The pedestal carries a SCARA robot on a machine frame and houses its shoulder motor and rear connectors, indoors with splashes; 500 are needed a year. Measured from the foot's underside and the shoulder axis, four M12 screws stand at (±72, ±80) mm and 8 mm dowels at (−48, −82) and (48, 82), on a 220 × 240 mm pad. At 225 mm height sits a Ø152 flange with a Ø114 spigot, twelve M5 screws on Ø132 and a 5 mm dowel at (0, 66); its motor hangs to 107 mm height within Ø104. A 98 × 78 × 3 mm connector panel lies flush at x = −97, centred 58 mm up. A cable bracket on four M4 screws stands behind the column at x = −78, z = 115, tilted back 40°, over a 28 mm cable duct. A 64 × 68 mm label goes on one side, below two M6 holes for accessories at x = ±20, z = 199. An M4 screw holds an earth lug on bare metal inside the foot. The arm brings 220 N m of tilt and 281 N m of torque.

The part is a hollow column with a box behind it, so I sand cast it in A356 round a single core; at 500 a year the pattern is worth having, and milling it from solid is not.

The column is Ø168 with flats 154 mm apart and 16 mm walls, which clears the motor and gives the label a flat. At the back, over the box's roof, the wall is only 6 mm, to make room for the bracket; the torque shears it there at 281 000 / (2 × 16 100 × 6) = 1.5 MPa, which is little for A356. At the top the hollow narrows to Ø110, so the M5 threads, 17 mm deep, stand in a land 19 mm wide between the spigot's seat and the outer bevel.

The foot is 194 × 210 mm and about 23 mm thick, with its corners cut. The torque puts 281 / (4 × 0.108) = 650 N sideways on each M12, which friction between the clamped foot and the frame carries.

The box's roof slopes at 40° to suit the bracket. Its window, 78 × 58 mm, is smaller than the panel, so metal backs the gasket all round. A round plate closes the underside, screwed into a recess.

The part in CadQuery (millimetres):

```python
"""Pedestal."""

import math
import cadquery as cq

PITCH = {3: 0.5, 4: 0.7, 5: 0.8, 6: 1}
CORE = {3: 2.5, 4: 3.3, 5: 4.2, 6: 5}
DRILL_POINT = 140
LEAD_IN = 0.5
GASKET_GAP = 0.8
RING_CIRCLE, RING_SCREW = 132, 5  # hat-type strain wave unit, size 32
RING_ANGLES = [15 + 30 * k for k in range(12)]
SIX = [30 + 60 * k for k in range(6)]


def polar(diameter, angles):
    return [(diameter / 2 * math.cos(math.radians(a)), diameter / 2 * math.sin(math.radians(a))) for a in angles]


def corners(half_x, half_y, x=0, y=0):
    return [(x + i * half_x, y + j * half_y) for i, j in ((1, 1), (-1, 1), (-1, -1), (1, -1))]


FOOT_L, FOOT_W, FOOT_T, FOOT_CUT, FOOT_BLEND = 194, 210, 23, 32, 4
FOOT_CROWN = 1.9  # the foot's top rises to the parting line
FOOT_HOLE, FOOT_HOLES = 14, corners(72, 80)  # for M12
FOOT_DOWEL, FOOT_DOWELS = 8, [(-48, -82), (48, 82)]
COLUMN_R, COLUMN_FLAT, COLUMN_H, COLUMN_BEVEL = 84, 77, 225, 8
COLUMN_WALL, NECK_Z, NECK_R = 16, 180, 56
BACK_X, BACK_TOP, BACK_COVE, BACK_EDGE = -62, 196, 14, 6
BOX_X, BOX_W, BOX_EAVE, ROOF = -FOOT_L / 2, 106, 99.5, 40
WINDOW_W, WINDOW_Z, WINDOW_CORNER, ROOF_T = 78, 29, 5, 9
LINTEL_T = 7  # over the window: it backs the top of the panel's gasket
ACCESSORY_HOLES = [(-20, 199), (20, 199)]
NAME_Z = 63
NAME_HOLES = corners(27, 29, y=NAME_Z)
FLOOR_D = 172
FLOOR_DEEP = 5
FLOOR_HOLES = polar(159, SIX)
FLOOR_REBATE = 152
PANEL_REBATE = (86, 67, 9)
PANEL_W, PANEL_H, PANEL_T, PANEL_Z, PANEL_PLAY, PANEL_HOLES = 98, 78, 3, 58, 0.4, corners(43.5, 33.5)
PANEL_CORNER = 4
EARTH_STEP_D, EARTH_STEP_Z, BASE_EARTH_X, BOND_DEEP = 134, 13, -61.5, 8.5  # a bare step inside the foot takes the pedestal's own earth lug
FLANGE_SPIGOT = 114
FLANGE_DROP = 6
FLANGE_HOLES, FLANGE_THREAD = polar(RING_CIRCLE, RING_ANGLES), 17
DOWEL_D = 5
DOWEL_DEEP = 10
DOWEL_SPOT = (0, RING_CIRCLE / 2)
CONDUIT_X = -116
BRACKET_KNEE = 160
BRACKET_HOLES = corners(13, 28.5)
DUCT_D = 28
BOND_BAY_Y = 15
BOND_BAY_W = 20
ROOF_COS, ROOF_SIN = math.cos(math.radians(ROOF)), math.sin(math.radians(ROOF))
BRACKET_REACH = (BRACKET_KNEE - BOX_EAVE) * ROOF_COS + (BOX_X - CONDUIT_X) * ROOF_SIN  # from the knee square to the roof
ON_ROOF = cq.Plane(
    (CONDUIT_X + BRACKET_REACH * ROOF_SIN, 0, BRACKET_KNEE - BRACKET_REACH * ROOF_COS),
    (ROOF_COS, 0, ROOF_SIN),
    (-ROOF_SIN, 0, ROOF_COS),
)
ON_BACK = cq.Plane((BOX_X + PANEL_T, 0, PANEL_Z), (0, -1, 0), (-1, 0, 0))
ON_SIDE = cq.Plane((0, -COLUMN_FLAT, 0), (1, 0, 0), (0, -1, 0))
ON_TOP = cq.Plane((0, 0, COLUMN_H), (1, 0, 0), (0, 0, 1))
UNDER_FLOOR = cq.Plane((0, 0, FLOOR_DEEP), (1, 0, 0), (0, 0, -1))
UNDER_STEP = cq.Plane((0, 0, EARTH_STEP_Z), (1, 0, 0), (0, 0, -1))


def turned(*points, origin=(0, 0, 0)):
    """A round piece from its half section (r, z)."""
    return cq.Workplane("XZ", origin=origin).polyline(points).close().revolve(360, (0, 0), (0, 1))


def across(half_width, *points):
    """A piece with the side view (x, z), to both sides of the middle."""
    return cq.Workplane("XZ").polyline(points).close().extrude(half_width, both=True)


def blind_thread(m, depth):
    floor, r = -depth - 3 * PITCH[m], CORE[m] / 2
    return turned((0, 1), (m / 2, 1), (m / 2, -depth), (r, -depth), (r, floor), (0, floor - r / math.tan(math.radians(DRILL_POINT / 2))))


def tap(plane, spots, m, depth):
    """Blind tapped holes that run down from the plane."""
    hole = blind_thread(m, depth).val()
    return cq.Workplane(plane).pushPoints(spots).eachpoint(lambda place: hole.moved(place), True)


def bore(spots, d, depth):
    """Flat-ended holes that run up from the underside."""
    return cq.Workplane("XY").pushPoints(spots).circle(d / 2).extrude(depth)


def dowel_hole(origin, d, depth):
    """Drilled, and reamed nearly to its floor."""
    r = d / 2
    return turned((0, 0), (r, 0), (r, -depth - 1), (0, -depth - 1 - r / math.tan(math.radians(DRILL_POINT / 2))), origin=origin)


def seat(origin, d, depth):
    """A bore with a lead-in."""
    r = d / 2
    return turned((0, 0), (r + LEAD_IN, 0), (r, -LEAD_IN), (r, -depth), (0, -depth), origin=origin)


def back_pocket(wide, high, corner, depth, offset=0):
    """A round-cornered block on the panel's seat; a positive depth runs outward."""
    return cq.Workplane(ON_BACK).workplane(offset=offset).rect(wide, high).extrude(depth).edges("|X").fillet(corner)


def roof_z(x):
    return BOX_EAVE + (x - BOX_X) * ROOF_SIN / ROOF_COS


def foot_z(y):
    return FOOT_T + FOOT_CROWN * (1 - 2 * abs(y) / FOOT_W)


def column(height, inset=0):
    flat = 2 * (COLUMN_FLAT - inset)
    return (
        cq.Workplane("XY").circle(COLUMN_R - inset).extrude(height)
        .intersect(cq.Workplane("XY").rect(flat, flat).extrude(height))
    )


def back_recess(down=0):
    """What is left out of the column over the box's roof, to make room for the bracket."""
    return (
        across(
            COLUMN_R,
            (BOX_X - 5, roof_z(BOX_X - 5) - down),
            (BACK_X, roof_z(BACK_X) - down),
            (BACK_X, BACK_TOP),
            (BOX_X - 5, BACK_TOP),
        )
        .edges("|Y").edges(cq.selectors.NearestToPointSelector((BACK_X, 0, BACK_TOP)))
        .fillet(BACK_COVE)
    )


def back_edges():
    """What the blend round that recess takes off."""
    blended = (
        cq.Workplane("XY").circle(COLUMN_R).extrude(COLUMN_H)
        .cut(back_recess(COLUMN_H))
        .edges()
        .filter(lambda e: e.Center().x < BACK_X + 1 and 1 < e.Center().z < BACK_TOP + 1 and (e.geomType() != "LINE" or abs(e.Center().y) > 1))
        .fillet(BACK_EDGE)
    )
    return (
        across(
            COLUMN_R,
            (BOX_X, BOX_EAVE),
            (BACK_X + BACK_COVE, roof_z(BACK_X + BACK_COVE)),
            (BACK_X + BACK_COVE, COLUMN_H),
            (BOX_X, COLUMN_H),
        )
        .intersect(cq.Workplane("XY").circle(COLUMN_R).extrude(COLUMN_H))
        .cut(cq.Workplane("XY").add(blended).add(back_recess()))
    )


def pedestal_skin():
    box_h, foot_y = BACK_TOP - 20, FOOT_W / 2 + 20
    foot = (
        cq.Workplane("YZ")
        .polyline([(-foot_y, 0), (foot_y, 0), (foot_y, foot_z(foot_y)), (0, foot_z(0)), (-foot_y, foot_z(foot_y))])
        .close()
        .extrude(FOOT_L, both=True)
    )
    foot_plan = cq.Workplane("XY").rect(FOOT_L, FOOT_W).extrude(COLUMN_H).edges("|Z").chamfer(FOOT_CUT)
    return (
        column(box_h)
        .union(cq.Workplane("XY").box(60, BOX_W, box_h, centered=(False, True, False)).translate((BOX_X - 10, 0, 0)))
        .edges("|Z")
        .filter(lambda e: abs(abs(e.Center().y) - BOX_W / 2) < 0.01 and e.Center().x > BOX_X)
        .fillet(6)
        .union(column(COLUMN_H))
        .union(foot)
        .edges()
        .filter(lambda e: FOOT_T < e.Center().z < FOOT_T + 2 and e.Center().Length < 115)
        .fillet(FOOT_BLEND)
        .intersect(foot_plan)
        .cut(turned((COLUMN_R - COLUMN_BEVEL, COLUMN_H), (COLUMN_R + 2, COLUMN_H - COLUMN_BEVEL - 2), (COLUMN_R + 2, COLUMN_H)))
        .cut(cq.Workplane("XY").add(back_recess()).add(back_edges()))
    )


def pedestal_room():
    """The cored hollow: the motor's shaft, its neck and the connector box."""
    wide, eave = COLUMN_R - COLUMN_WALL, ROOF_T / ROOF_COS
    lintel = BOX_X + PANEL_T + LINTEL_T
    box = (
        across(WINDOW_W / 2, (lintel, WINDOW_Z), (-30, WINDOW_Z), (-30, roof_z(-30) - eave), (lintel, roof_z(lintel) - eave))
        .edges()
        .fillet(WINDOW_CORNER)
    )
    return (
        column(NECK_Z, COLUMN_WALL)
        .cut(cq.Workplane("XY").box(40, 2 * wide, NECK_Z, centered=(False, True, False)).translate((-NECK_R - 40, 0, 0)))
        .edges("|Z")
        .fillet(10)
        .cut(turned((wide + 2, NECK_Z - wide + NECK_R - 3), (NECK_R - 1, NECK_Z), (wide + 2, NECK_Z)))
        .union(cq.Workplane("XY").circle(NECK_R - 1).extrude(COLUMN_H))
        .union(box)
        .union(back_pocket(WINDOW_W, 2 * (PANEL_Z - WINDOW_Z), WINDOW_CORNER, BOX_X, offset=PANEL_T + 1))
    )


def roof_opening():
    """The duct, with a bay for the bracket's earth lug."""
    depth = -ROOF_T - 2
    bay = cq.Workplane(ON_ROOF).center(0, BOND_BAY_Y / 2).slot2D(BOND_BAY_Y + BOND_BAY_W, BOND_BAY_W, 90).extrude(depth)
    return cq.Workplane(ON_ROOF).circle(DUCT_D / 2).extrude(depth).union(bay)


CENTRE = [(0, 0)]

pedestal = pedestal_skin().cut(pedestal_room())

# flange
pedestal = (
    pedestal
    .cut(seat((0, 0, COLUMN_H), FLANGE_SPIGOT, FLANGE_DROP + 2))
    .cut(tap(ON_TOP, FLANGE_HOLES, RING_SCREW, FLANGE_THREAD))
    .cut(dowel_hole((*DOWEL_SPOT, COLUMN_H), DOWEL_D, DOWEL_DEEP))
)

# floor and foot
pedestal = (
    pedestal
    .cut(bore(CENTRE, FLOOR_D + 1, FLOOR_DEEP))
    .cut(bore(CENTRE, FLOOR_REBATE, FLOOR_DEEP + GASKET_GAP))
    .cut(tap(UNDER_FLOOR, FLOOR_HOLES, 4, 10))
    .cut(bore(CENTRE, EARTH_STEP_D, EARTH_STEP_Z))
    .cut(tap(UNDER_STEP, [(BASE_EARTH_X, 0)], 4, BOND_DEEP))
    .cut(bore(FOOT_HOLES, FOOT_HOLE, 30))
    .cut(bore(FOOT_DOWELS, FOOT_DOWEL, 30))
)

# connector panel
pedestal = (
    pedestal
    .cut(back_pocket(PANEL_W + 2 * PANEL_PLAY, PANEL_H + 2 * PANEL_PLAY, PANEL_CORNER + PANEL_PLAY, PANEL_T))
    .cut(back_pocket(*PANEL_REBATE, -GASKET_GAP))
    .cut(tap(ON_BACK, PANEL_HOLES, 4, 9))
)

# roof and side
pedestal = (
    pedestal
    .cut(roof_opening())
    .cut(cq.Workplane(ON_ROOF).pushPoints(BRACKET_HOLES).circle(4 / 2).extrude(-ROOF_T - 2))
    .cut(tap(ON_SIDE, NAME_HOLES, 3, 7))
    .cut(tap(ON_SIDE, ACCESSORY_HOLES, 6, 10))
)

result = pedestal
```
